Keep dust in and foreign objects out of a material hopper, with a lid that the operator lifts off by hand many times a shift. The hopper's rim measures 241 by 160 mm outside and is level. From the rim's centre, a level sensor with an M12 thread looks down at x -80, y 45, clamped by a nut on each side; it weighs 20 g. On the short sides, screw heads begin 11 mm below the rim. On one long side, the support legs end 13 mm below it. The lid is wiped with alcohol. The order is for 40 a year.

A lid that is lifted so often should need no hinge or catch. It lies on the rim by its own weight, and turned-down edges centre it.

I cut and bend it from 1 mm 304, which comes to less than 0.4 kg. Outside it is 245.2 by 164.2 mm, which leaves 1.1 mm round the rim, enough to drop on without care. The edges are 8 mm deep in all and reach 7 mm below the rim, 4 mm short of the screw heads. They also stiffen the flat top.

The corners are relieved, so the four folds don't collide. The sensor's hole is 12.3 mm and plain, because its two nuts clamp the sheet.

CAD program (build123d, mm):

```python
"""Hopper lid. It lies on the rim, and its turned-down edges centre it."""

from build123d import *

X, Y, Z = Vector(1, 0, 0), Vector(0, 1, 0), Vector(0, 0, 1)
CUT = Mode.SUBTRACT


def at(x=0, y=0, z=0, up=Z, along=None):
    """A place whose own z points up and whose own x points along."""
    return Location(Plane((x, y, z), x_dir=along if along is not None else Y if abs(up.X) > 0.9 else X, z_dir=up))


SHEET = 1.5
HOPPER_X = (-333, -92)
HOPPER_HALF = 80
LID_SENSOR_AT = (-80, 45)


def outline(points, plane=Plane.XY):
    """A sketch through corners (x, y) or (x, y, radius)."""
    with BuildSketch(plane) as sketch:
        Polygon(*[p[:2] for p in points], align=None)
        for x, y, radius in (p for p in points if len(p) == 3):
            fillet(sketch.vertices().sort_by_distance((x, y, 0))[0], radius)
    return sketch.sketch


def slab(points, thickness, plane=Plane.XY, mode=Mode.ADD):
    extrude(outline(points, plane), thickness, dir=plane.z_dir, mode=mode)


def corners(xs, ys, radius=0):
    return [(x, y, radius) if radius else (x, y) for x, y in ((xs[0], ys[0]), (xs[1], ys[0]), (xs[1], ys[1]), (xs[0], ys[1]))]


def rods(starts, d, length, way=Z, mode=Mode.ADD):
    with Locations(*[at(*start, way) for start in starts]):
        Cylinder(d / 2, length, align=(Align.CENTER, Align.CENTER, Align.MIN), mode=mode)


def drill(mouths, d, depth, way=-Z):
    rods(mouths, d, depth, way, CUT)


def folded(points, t):
    """The section of a bent sheet that lies to the left of the line through the points; the inside radius is t."""
    line = [Vector(*p) for p in points]
    ways = [(b - a).normalized() for a, b in zip(line, line[1:])]
    near, far = [], []
    for p, before, after in zip(line, [ways[0], *ways], [*ways, ways[-1]]):
        q = p + Z.cross(before + after) * (t / (1 + before.dot(after)))
        turn = before.cross(after).Z
        radii = ((), ()) if abs(turn) < 1e-9 else ((2 * t,), (t,)) if turn > 0 else ((t,), (2 * t,))
        near.append((p.X, p.Y, *radii[0]))
        far.append((q.X, q.Y, *radii[1]))
    return near + far[::-1]


def pan(width, height, depth, t=SHEET):
    """A sheet with its outer face on z = 0 and four walls folded to -z, relieved at the corners."""
    for plane, span, length in ((Plane.XZ, width / 2, height / 2), (Plane.YZ, height / 2, width / 2)):
        slab(folded([(span, -depth), (span, 0), (-span, 0), (-span, -depth)], t), 2 * (length - 2 * t), plane.offset(2 * t - length))
        for wall in ((-span, t - span), (span - t, span)):
            slab(corners(wall, (-depth, -3 * t)), 2 * (length - t - 0.2), plane.offset(t + 0.2 - length))


HOPPER_L = HOPPER_X[1] - HOPPER_X[0]

with BuildPart() as part:
    pan(HOPPER_L + 4.2, 2 * HOPPER_HALF + 4.2, 8, 1)
    drill([(*LID_SENSOR_AT, 0)], 12.3, 1)

result = part.part
```
